Where two links of a robot arm meet at a turning joint, a narrow seam stays open. A rubber lip closes it, and this part gives the lip something to press on that can slide. Measure from the housing's end face.
- Housing: a flat machined face, 111 to 116 mm in diameter.
- Next link: its face lies 1.2 mm away and turns against the housing at up to 180°/s, one turn each way.
- A hub of 109 mm diameter on the next link crosses the gap.
- The rubber lip sits on the next link at 113.2 to 114.6 mm diameter and stands 0.55 mm out of its face when free. It should be squeezed by 0.2 to 0.3 mm.
- No grease may be needed, and nothing may show beyond 116 mm.

The lip grips the ring and takes it along, so the sliding happens between ring and housing instead of under the rubber. At 3.14 rad/s and a radius of about 57 mm that is 0.18 m/s, dry, which suits acetal on machined aluminium.

Thickness follows from the gap. A ring of 0.9 mm leaves 0.3 mm to the next link's face, so the lip is squeezed by 0.55 − 0.3 = 0.25 mm. The bore is 109.2 mm, which centres the ring on the hub with 0.1 mm of play all round. At 115.8 mm the outside stays just within the housing and covers the whole track of the lip. It is a plain rectangular section, turned and parted off.

The model, in CadQuery:

```python
"""Large slide ring."""

import cadquery as cq

SLIDE_RING = 0.9
r = 58
# strain wave unit, size 25, with its crossed roller bearing
gear = 55

result = cq.Workplane("XY").circle(r - 0.1).circle(gear - 0.4).extrude(SLIDE_RING)
```
